Lid of a flat, dry housing in an underwater drone: 1.2 MPa outside, proof 1.8 MPa, salt water, 3,000 a year. Datum: tunnel axis on the joint plane; y forward, z up, mm.

- Tub: inside x ±78, y -75.5 to 116, corners R14. M3 threads at (±17, -83.5), (±46, -83.5), (±79.6, -77.1), (±86, -28), (±86, 8), (±86, 44), (±86, 80), (±79.6, 117.6), (±27, 124), and six on R35 from 0°. Dowels Ø3 at (±86, 62).
- Tub's supports: Ø84 tunnel wall; pillars 10 x 6 at (±40, 37), (±60, 37), (±40, -47.5); side walls at y -20.5, from x ±30 outward but open from ±44 to ±62, and at y 35, from x ±59 outward.
- Thruster: Ø63.3 through the tunnel, ears at z 4.5, M3 screws on R35 at 90°, 210°, 330°, through the lid into threads in the tub.
- Electronics: to z 14 ahead of y 50; aft of that only leads above the joint plane.
- Tether socket: M12 x 1 at (0, -51), seat z 19, 150 N upward.
- Relief valve: M10 x 1 at (-19, -64). Anode: M3 at (0, -69).
- Seals: 2 mm cord.
- Hull above: z 32 on the axis, falling 2° aft.

Sea pressure on a flat lid decides the shape. Wherever the tub offers a support, the lid has a matching face, and between these it can stay a 2.9 mm plate.

Over the electronics it must rise, so a hump gives 15 mm inside under a 2.2 mm skin. Seven ribs at 20 mm pitch stiffen it, with crests at z 29.4 or lower. A 20 mm strip over 80 mm carries 1.2 x 20 x 80² / 8 = 19.2 N m. With a section modulus near 170 mm³ that is 113 MPa. The outermost ribs, 2 mm lower, have only about 123 mm³, but they carry 19 mm over the 74 mm from pillar to front wall: 15.6 N m, or about 127 MPa. At proof that is 190 MPa, above yield, if the ends turn freely; the hump's walls hold them, but the first castings must be proved.

Die casting in A380 forms ribs and bosses at no extra work. Milling then finishes the joint face, seats, threads and two grooves, 2.7 x 1.5 mm, which squeeze the cord 25%. The lid closes metal on metal, so pressure can't crush the seals. Paint keeps the salt off the cast faces. The milled lands outside the seals stay bare and need grease, the lid's stainless screws need jointing compound, and the anode needs a bare seat and screw.

The part in build123d (millimetres):

```python
"""Pressure lid."""

import functools
import math
from build123d import *

SOCKET_Y = -51
TUB_X, TUB_FRONT, TUB_REAR, TUB_R, TUB_WALL, CAST_DRAFT = 78, 116, -75.5, 14, 2.5, 2
LID_FLANGE = 4.5
LID_RELIEF = 1.6
HUMP_Y, HUMP_Z, HUMP_SKIN, CREST_Z, CREST_W = 36.5, 15, 2.2, 29.4, 3.2  # the lid is flat but for a ribbed hump over the main board
LAND, SCREW_LINE, LUG_R, SEAL_LINE = 6.5, 8, 3.8, 3.3  # outward from the inside of the wall
GATE_YS = (44, 80)  # the gate lies between these two lugs
GROOVE_W = 2.7
GROOVE_DEEP = 1.5
RING_BORE = 63.8
RING_DRY = 84
RING_SEAL = 78.5
CORNER = (TUB_R + SCREW_LINE) / math.sqrt(2) - TUB_R
LID_SCREWS = [(side * x, y) for side in (-1, 1) for x, y in (
    *((x, TUB_REAR - SCREW_LINE) for x in (17, 46)), (TUB_X + CORNER, TUB_REAR - CORNER),
    *((TUB_X + SCREW_LINE, y) for y in (-28, 8, *GATE_YS)), (TUB_X + CORNER, TUB_FRONT + CORNER), (27, TUB_FRONT + SCREW_LINE))]
TUNNEL_SCREW_R, TUNNEL_SCREW_ANGLES, RING_SCREW_ANGLES = 35, (90, 210, 330), range(0, 360, 60)  # three hold the thruster; six clamp the tunnel's seal, metal on metal
RIB_XS, PILLAR_XS, PILLAR_Y, PILLAR_L, PILLAR_W, AFT_PILLAR = (-60, -40, -20, 0, 20, 40, 60), (-60, -40, 40, 60), 37, 10, 6, (40, -47.5)
KNEE_W = 4
BUTTRESS_YS = (-20.5, 35)
DOWELS = [(side * (TUB_X + SCREW_LINE), sum(GATE_YS) / 2) for side in (-1, 1)]
DOWEL_D = 3
SOCKET_SEAT, SOCKET_FACE, SOCKET_BOSS_Z, SOCKET_WELL = 19, 18.8, 12, 13
ANODE_Y = -69
ANODE_SEAT = 12
VALVE_AT, VALVE_SEAT, VALVE_FACE, SEAT_STOCK = (-19, -64), 7, 16.8, 0.4
LID_SEATS = [((0, SOCKET_Y), SOCKET_SEAT, SOCKET_FACE), (VALVE_AT, VALVE_SEAT, VALVE_FACE), ((0, ANODE_Y), ANODE_SEAT, 6.8)]
BASE = (Align.CENTER, Align.CENTER, Align.MIN)
REAR = Plane.XZ
SIDES = (-1, 1)
CUT, KEEP = Mode.SUBTRACT, Mode.INTERSECT


def tan(degrees):
    return math.tan(math.radians(degrees))


def ring_of(radius, angles):
    return [(radius * math.cos(math.radians(a)), radius * math.sin(math.radians(a))) for a in angles]


TUNNEL_SCREWS, RING_SCREWS = ring_of(TUNNEL_SCREW_R, TUNNEL_SCREW_ANGLES), ring_of(TUNNEL_SCREW_R, RING_SCREW_ANGLES)


def rounds(spots, z0, z1, d0, d1=None, plane=Plane.XY, mode=Mode.ADD):
    """Round posts or holes in the piece being built: d0 across at level z0, d1 at z1."""
    (low, d_low), (high, d_high) = sorted(((z0, d0), (z1, d0 if d1 is None else d1)))
    with Locations(*[plane.location * Pos(u, v, low) for u, v in spots]):
        if d_low == d_high:
            Cylinder(d_low / 2, high - low, align=BASE, mode=mode)
        else:
            Cone(d_low / 2, d_high / 2, high - low, align=BASE, mode=mode)


def oblong(width, height, radius, at=(0, 0), turn=0):
    with BuildSketch() as sketch:
        with Locations(at):
            RectangleRounded(width, height, radius, rotation=turn)
    return sketch.sketch


def outline(points, radius=0):
    with BuildSketch() as sketch:
        area = sum(a[0] * b[1] - b[0] * a[1] for a, b in zip(points, [*points[1:], points[0]]))
        Polygon(*(points if area > 0 else points[::-1]), align=None)
        if radius:
            fillet(sketch.vertices(), radius)
    return sketch.sketch


def drafted(sketch, z0, z1, angle=0, plane=Plane.XY):
    """A sketch drawn from level z0 to z1, narrowing by the draft angle."""
    with BuildPart() as prism:
        extrude(sketch, abs(z1 - z0), dir=(0, 0, 1))
        if angle:
            draft(prism.faces().sort_by(Axis.Z)[1:-1], Plane.XY, angle)
        if z1 < z0:
            mirror(about=Plane.XY, mode=Mode.REPLACE)
    return plane.location * Pos(0, 0, z0) * prism.part


def turned(points, angle=360):
    """A profile of (radius, z) revolved about z."""
    with BuildPart() as body:
        revolve(Plane.XZ * outline(points), Axis.Z, angle)
    return body.part


PITCHES = {2: 0.4, 3: 0.5}
TAPS = {"keel": (2, 5.8, 6.6), "guard": (3, 11.8, 12.9), "driver": (2, 5.2, 6.1), "cover": (2, 5.8, 6.7), "camera": (2, 6, 7), "lamp": (2, 5.2, 6.2),
        "anode": (3, 6, 7.1), "socket": (2, 4.8, 5.6)}  # thread, tapped depth, drilled depth


def tapped(spots, top, way, kind, plane=Plane.XY):
    """Blind tapped holes that start at level top."""
    d, thread, deep = TAPS[kind]
    core = d - PITCHES[d]
    rounds(spots, top - way * 0.3, top + way * thread, d, plane=plane, mode=CUT)
    rounds(spots, top, top + way * deep, core, plane=plane, mode=CUT)
    rounds(spots, top + way * deep, top + way * (deep + 0.3 * core), core, 0, plane, CUT)


def core_plan(grow):
    """The inside of the housing's wall at the joint, grown by so much."""
    return oblong(2 * (TUB_X + grow), TUB_FRONT - TUB_REAR + 2 * grow, TUB_R + grow, (0, (TUB_FRONT + TUB_REAR) / 2))


def flange_plan(grow=0):
    edge = TUB_X + SCREW_LINE + LUG_R + grow
    with BuildSketch() as plan:
        add(core_plan(LAND + grow))
        with Locations(*LID_SCREWS):
            Circle(LUG_R + grow)
        wide = [(edge, GATE_YS[0]), (edge, GATE_YS[1] + 4), (TUB_X + LAND - 2 + grow, TUB_FRONT - 8)]
        add(outline(wide + [(-x, y) for x, y in wide[::-1]]))
    return plan.sketch


def rib(length, width, at, tip, draft, turn=0, radius=None):
    """A rib or pillar that hangs from the skin; length, width and corner radius hold at its tip."""
    more = 2 * (40 - tip) * tan(draft)
    return drafted(oblong(width + more, length + more, (radius or width / 2 - 0.2) + more / 2, at, turn), 40, tip, draft)


def web(edge, at, thick):
    """A rib along y that is so thick at level 0; edge lists its outline as (y, level)."""
    half = thick / 2
    with BuildPart() as plate:
        add(drafted(outline(edge), -5, 5, plane=Plane.YZ))
        add(drafted(outline([(-half, 0), (half, 0), (half + 40 * tan(CAST_DRAFT), 40), (-half - 40 * tan(CAST_DRAFT), 40)]), -150, 150, plane=REAR), mode=KEEP)
    return Pos(at, 0, 0) * plate.part


def buttresses(y, inner):
    return [rib(TUB_X + 4 - inner, 2.6, (side * (TUB_X + 4 + inner) / 2, y), 0, CAST_DRAFT, 90) for side in SIDES]


def props():
    """Where the lid bears on the tub, besides its rim: tunnel wall, buttresses and pillars, as they hang from either skin."""
    return [turned([(0, 0), (RING_DRY / 2, 0), (RING_DRY / 2 + 40 * tan(CAST_DRAFT), 40), (0, 40)]),
            *buttresses(BUTTRESS_YS[0], 30), *buttresses(BUTTRESS_YS[1], PILLAR_XS[-1] - 1),
            *(rib(PILLAR_L, PILLAR_W, (x, PILLAR_Y), 0, CAST_DRAFT, radius=0.6) for x in PILLAR_XS),
            *(rib(PILLAR_L, PILLAR_W, (side * AFT_PILLAR[0], AFT_PILLAR[1]), 0, CAST_DRAFT, radius=1.5) for side in SIDES)]


def knee_foot(x):
    """Where a rib of the hump meets its pillar or the tunnel wall."""
    return PILLAR_Y + PILLAR_L / 2 - 1 if x in PILLAR_XS else math.sqrt((RING_DRY / 2) ** 2 - (abs(x) + KNEE_W / 2) ** 2)


def hump_plan(grow):
    with BuildSketch() as plan:
        add(core_plan(grow))
        split(bisect_by=Plane((0, HUMP_Y - grow, 0), z_dir=(0, 1, 0)))
        fillet(plan.vertices().group_by(Axis.Y)[0], 4 + grow)
    return plan.sketch


def hump(grow, top):
    """The lid's hump, so far outside its inner face."""
    with BuildPart() as body:
        add(drafted(hump_plan(grow), 0, top, CAST_DRAFT))
        fillet(body.faces().sort_by(Axis.Z)[-1].edges(), 2.5)
        rounds([(0, 0)], 0, 40, RING_DRY - 2 * grow, RING_DRY - 2 * grow + 80 * tan(CAST_DRAFT), mode=CUT)
    return body.part


def crests(grow=0):
    """The ribs on the hump, deepest at mid span."""
    ribs = []
    for x in RIB_XS:
        aft = max(HUMP_Y, math.sqrt(max(0, (RING_DRY / 2) ** 2 - (abs(x) - CREST_W / 2) ** 2))) - 1 - grow
        fore, top = TUB_FRONT + 1 + grow, CREST_Z + grow - 2 * (abs(x) == RIB_XS[-1])
        side = outline([(aft, HUMP_Z + 1), (fore, HUMP_Z + 1), (fore - 0.3, HUMP_Z + 5 + grow), (fore - 22, top), (aft + 18, top), (aft + 0.3, HUMP_Z + 7 + grow)])
        half, lean = CREST_W / 2 + grow, (top - HUMP_Z) * tan(CAST_DRAFT)
        with BuildPart() as crest:
            add(drafted(side, x - 5, x + 5, plane=Plane.YZ))
            add(drafted(outline([(x - half - lean, HUMP_Z), (x + half + lean, HUMP_Z), (x + half, top), (x - half, top)]), -150, 0, plane=REAR), mode=KEEP)
        ribs.append(crest.part)
    return ribs


@functools.cache
def lid_casting():
    with BuildPart() as room:
        add(hump(0, HUMP_Z))
        add(drafted(core_plan(0), 0, LID_RELIEF, CAST_DRAFT))
        add(props(), mode=CUT)
        for x in RIB_XS:  # knees under the ribs' aft ends
            foot = knee_foot(x)
            add(web([(foot - 2, 0.6), (foot - 0.5, 0.6), (foot + 8, HUMP_Z + 0.5), (foot - 2, HUMP_Z + 0.5)], x, KNEE_W + (x in PILLAR_XS)), mode=CUT)
    with BuildPart() as lid:
        add(drafted(flange_plan(), 0, LID_FLANGE, CAST_DRAFT))
        add(hump(TUB_WALL, HUMP_Z + HUMP_SKIN))
        add(crests())
        for at, seat, face in LID_SEATS:
            rounds([at], LID_FLANGE, seat + SEAT_STOCK, face + 2 * (seat - LID_FLANGE) * tan(CAST_DRAFT), face)
        add(room.part, mode=CUT)
        rounds([(0, 0)], 0, LID_FLANGE, RING_BORE, RING_BORE + 2 * LID_FLANGE * tan(3), mode=CUT)
        rounds([(0, SOCKET_Y)], 0, SOCKET_BOSS_Z, SOCKET_WELL + 0.8, SOCKET_WELL, mode=CUT)
        rounds([(0, SOCKET_Y)], SOCKET_SEAT + SEAT_STOCK, SOCKET_BOSS_Z, 9.8, 9, mode=CUT)
        rounds([VALVE_AT], VALVE_SEAT + SEAT_STOCK, LID_RELIEF, 7.8, 7.2, mode=CUT)
    return lid.part


with BuildPart() as lid:
    add(lid_casting())
    with BuildSketch():
        add(core_plan(SEAL_LINE + GROOVE_W / 2))
        add(core_plan(SEAL_LINE - GROOVE_W / 2), mode=CUT)
        Circle((RING_SEAL + GROOVE_W) / 2)
        Circle((RING_SEAL - GROOVE_W) / 2, mode=CUT)
    extrude(amount=GROOVE_DEEP, mode=CUT)
    rounds(LID_SCREWS + RING_SCREWS + TUNNEL_SCREWS, 0, LID_FLANGE, 3.4, mode=CUT)
    rounds(DOWELS, 0, LID_FLANGE, DOWEL_D + 0.2, mode=CUT)
    for at, seat, face in LID_SEATS:
        rounds([at], seat, seat + 1, face + 1, mode=CUT)
    tapped([(0, ANODE_Y)], ANODE_SEAT, -1, "anode")
    rounds([VALVE_AT], LID_RELIEF, VALVE_SEAT, 10, mode=CUT)  # M10 x 1 for the relief valve
    rounds([(0, SOCKET_Y)], SOCKET_BOSS_Z, SOCKET_SEAT, 12, mode=CUT)  # M12 x 1 for the tether socket

result = lid.part
```
